Design the cup that takes a dry, ground sample and pours it when tipped by 135°. Heights are from its seat.

- Up to 130 mL and 0.1 kg. It tips fast to 35° and must not spill there.
- Tipping axis: 37 mm to the right of the cup's centre line, 134 mm up. The pouring edge should stay close to it.
- Seat: a plate with a spigot 49.92 mm across and 17 mm high, with an M4 thread facing left at 12 mm.
- A foam ring at 88 to 92 mm, bore 55.5 mm, outside 65.5 mm, steadies it; frame bore 62 mm.
- Air nipple facing front at 75 mm: collar 10.5 mm, O-ring 9 mm across, then M8 x 0.75. It ends 5.5 mm below its collar, flush inside.
- Shaken at 100 Hz; abrasive powder; taken out and washed.
- Ten a year.

Powder collects in seams, so the cup is turned in one piece from 6061. It is light enough to shake, and hard anodising resists the abrasive sample.

The bore is 46 mm and widens smoothly to 56 mm at the mouth. That holds about 220 mL. A 130 mL dose lies some 38 mm below the rim; at 35° even a liquid would climb only 28 × tan 35° = 20 mm.

At 137 mm high and 58 mm across, the pouring edge is 8.6 mm from the tipping axis.

Below the floor a 50 mm skirt, 18 mm deep, fits over the spigot, and a plain hole takes the lock screw. The outside starts at 54 mm, to enter the foam ring, which it then squeezes by a quarter.

The wall is 6 mm at the nipple. A 0.5 mm spot face leaves the 5.5 mm that puts its tip flush. The O-ring's 8.6 mm recess has a 20° lead-in, so that the ring isn't cut.

The part in CadQuery (millimetres):

```python
"""Cup. One piece, with no seam or step inside; its skirt fits over the cup plate's spigot and stands on the plate, at z = 0."""

import math
import cadquery as cq

CLEAR = {2: 2.4, 3: 3.4, 4: 4.5, 5: 5.5, 6: 6.6}
LEAD_IN = 0.5
FRAME_Z = 126
FOAM_T = 4
CUP_PLATE_T = 2.5
CUP_Z = FRAME_Z + FOAM_T + CUP_PLATE_T / 2
CUP_D, CUP_H, CUP_MOUTH, CUP_MOUTH_L = 58, 137, 56, 28
CUP_BORE, CUP_TAPER_L, CUP_FLOOR, CUP_SKIRT, CUP_SKIRT_L, CUP_NOSE_D, CUP_NOSE_L = 46, 16, 21, 50, 18, 54, 5
CUP_FLOOR_CHAMFER = 1
CUP_LOCK_Z, CUP_LOCK_SEAT, SPOT_DEPTH = 12, 8, 0.5  # with this screw and the nipple out, the cup lifts out for washing
NIPPLE_Z = 206
NIPPLE_THREAD = 8
NIPPLE_RELIEF = 1.4
PORT_SEAT = 11
PORT_RECESS = 8.6
PORT_LEAD_IN, PORT_LEAD_ANGLE, PORT_ROUNDS = 0.8, 20, (0.1, 0.5)  # the O-ring's lead-in, rounded at its mouth and its foot, ISO 3601-2
PORT_MOUTH = PORT_RECESS + 2 * PORT_LEAD_IN * math.tan(math.radians(PORT_LEAD_ANGLE))
NIPPLE_LAND_L = 0.6
PORT_DEPTH = NIPPLE_LAND_L + NIPPLE_RELIEF


def port_recess():
    """Half the section of the cup's spot face and of the O-ring's recess under it; y = 0 is the nipple's seat."""
    mouth, foot = PORT_ROUNDS
    return (
        cq.Sketch()
        .polygon([
            (0, -PORT_DEPTH), (PORT_RECESS / 2, -PORT_DEPTH), (PORT_RECESS / 2, -PORT_LEAD_IN), (PORT_MOUTH / 2, 0),
            (PORT_SEAT / 2, 0), (PORT_SEAT / 2, SPOT_DEPTH), (0, SPOT_DEPTH), (0, -PORT_DEPTH)])
        .vertices(cq.selectors.NearestToPointSelector((PORT_RECESS / 2, -PORT_LEAD_IN, 0)))
        .fillet(foot)
        .reset()
        .vertices(cq.selectors.NearestToPointSelector((PORT_MOUTH / 2, 0, 0)))
        .fillet(mouth)
        .reset()
    )


cup = (
    cq.Workplane("XZ")
    .polyline([
        (0, CUP_SKIRT_L), (CUP_SKIRT / 2, CUP_SKIRT_L),
        (CUP_SKIRT / 2, LEAD_IN), (CUP_SKIRT / 2 + LEAD_IN, 0),
        (CUP_NOSE_D / 2, 0), (CUP_D / 2, CUP_NOSE_L), (CUP_D / 2, CUP_H), (CUP_MOUTH / 2, CUP_H),
        (CUP_MOUTH / 2, CUP_H - CUP_MOUTH_L), (CUP_BORE / 2, CUP_H - CUP_MOUTH_L - CUP_TAPER_L),
        (CUP_BORE / 2, CUP_FLOOR + CUP_FLOOR_CHAMFER), (CUP_BORE / 2 - CUP_FLOOR_CHAMFER, CUP_FLOOR),
        (0, CUP_FLOOR)])
    .close()
    .revolve(360, (0, 0), (0, 1))
)

port = (0, -(CUP_D / 2 - SPOT_DEPTH), NIPPLE_Z - CUP_Z)
recess = (
    cq.Workplane(cq.Plane(origin=port, xDir=(1, 0, 0), normal=(0, 0, -1)))
    .placeSketch(port_recess())
    .revolve(360, (0, 0), (0, 1))
)
thread = cq.Workplane("XZ", origin=port).circle(NIPPLE_THREAD / 2).extrude(-CUP_D / 2)
cup = cup.cut(recess).cut(thread)

for d, depth in ((CUP_LOCK_SEAT, SPOT_DEPTH), (CLEAR[4], CUP_D / 2)):
    cup = cup.cut(cq.Workplane("YZ", origin=(-CUP_D / 2, 0, CUP_LOCK_Z)).circle(d / 2).extrude(depth))

result = cup
```
